Friction on this drum takes most of a rope's pull before the rope's tail reaches its clamp. The drum is fixed to the side of an 8 mm thick arm on a flying camera carrier.

Requirements, from the drum's axis and the arm's face:
- Rope 4.6 mm thick, wound two turns and 115° at 4.8 mm pitch. Its centre line must lie 38 mm from the axis.
- The arm closes one side of the winding with an 84 mm ring, bored 56 mm.
- Fixing points in the arm, all on a 32 mm radius: six holes for M3 screws, the first at 0°, and two 4 mm dowels at 30° and 210° that stand 6 mm out.
- A steel safety wire of 2.5 mm passes through the middle.
- Pull 1,800 N, in rain and sun.
- Four per carrier, 80 a year.

Everything but the fixing holes is round, so the drum is turned from 6061-T6 bar and then drilled.

The winding surface is 71.2 mm across: 76 mm less one rope, with 0.2 mm of play. The last turn's edge lies 15.9 mm from the arm, so the winding space is 17.5 mm wide. A rim 2.5 mm thick and 84 mm across closes it. Its edges are chamfered.

The dowels stand 6 mm out, so they enter the drum first and guide it on to the arm. A 55.9 mm spigot, 3 mm deep, follows them into the arm's bore with 0.1 mm of play, and would catch the direct pull if they sheared. The dowels fit closer, so they take the direct pull as well as the torque. The torque is at most 1,800 × 0.038 = 68 N·m. Two dowels on 32 mm radius share it with 1,070 N each. With 900 N of direct pull, each sees at most 1,970 N, or 157 MPa in shear. The dowel holes are 8 mm deep, 2 mm more than the dowels need, and the M3 threads are also 8 mm deep. A 52 mm bore takes out weight and gives the safety wire its way through.

CAD program (build123d, mm):

```python
"""Rope drum."""

import math
from build123d import *

LEAD = 0.5
PLAY = 0.1
PRESS = 0.02
PITCH = {3: 0.5, 4: 0.7, 5: 0.8, 6: 1, 8: 1.25}
LOCATOR_D = 4
LOCATOR_L = 14
ARM_T = 8
ROPE_D = 4.6
WRAP_R = 38
RING_D, RING_BORE, DRUM_BORE, DRUM_W, DRUM_RIM, DRUM_SPIGOT, DRUM_SCREW_R = 84, 56, 52, 20, 2.5, 3, 32
CUT = Mode.SUBTRACT
BELOW, ABOVE = (Align.CENTER, Align.CENTER, Align.MAX), (Align.CENTER, Align.CENTER, Align.MIN)
FLIP = Rot(0, 180, 0)


def ring(radius, count, start=0, at=(0, 0)):
    turns = [math.radians(start + 360 * k / count) for k in range(count)]
    return [(at[0] + radius * math.cos(a), at[1] + radius * math.sin(a)) for a in turns]


def under(z, spots):
    return [Pos(x, y, z) * FLIP for x, y in spots]


def rod(d, z0, z1, mode=Mode.ADD):
    with Locations((0, 0, z0)):
        Cylinder(d / 2, z1 - z0, align=ABOVE, mode=mode)


def bore(places, d, depth, lead=0):
    """Holes that run down the z axis of each place."""
    with Locations(*places):
        Cylinder(d / 2, depth, align=BELOW, mode=CUT)
        if lead:
            Cone(d / 2, d / 2 + lead, lead, align=BELOW, mode=CUT)


def tapped(places, size, depth):
    """Blind threads, with the core hole three pitches deeper."""
    bore(places, size, depth)
    bore(places, round(size - PITCH[size], 1), depth + 3 * PITCH[size])


def lead_in(part, *rims, size=LEAD):
    """Chamfers the round edges given as (diameter, z)."""
    circles = part.edges().filter_by(GeomType.CIRCLE)
    chamfer([e for e in circles for d, z in rims if abs(2 * e.radius - d) < 0.01 and (e.arc_center - Vector(0, 0, z)).length < 0.01], size)


DRUM_SCREWS, DRUM_PINS = ring(DRUM_SCREW_R, 6), ring(DRUM_SCREW_R, 2, 30)

with BuildPart() as drum:
    rod(RING_BORE - PLAY, -DRUM_SPIGOT, 0)
    rod(2 * WRAP_R - ROPE_D - 2 * PLAY, 0, DRUM_W - DRUM_RIM)
    rod(RING_D, DRUM_W - DRUM_RIM, DRUM_W)
    rod(DRUM_BORE, -DRUM_SPIGOT, DRUM_W, CUT)
    lead_in(drum, (RING_BORE - PLAY, -DRUM_SPIGOT), (RING_D, DRUM_W), (RING_D, DRUM_W - DRUM_RIM), (DRUM_BORE, DRUM_W))
    tapped(under(0, DRUM_SCREWS), 3, 8)
    bore(under(0, DRUM_PINS), LOCATOR_D + PRESS, LOCATOR_L - ARM_T + 2)

result = drum.part
```
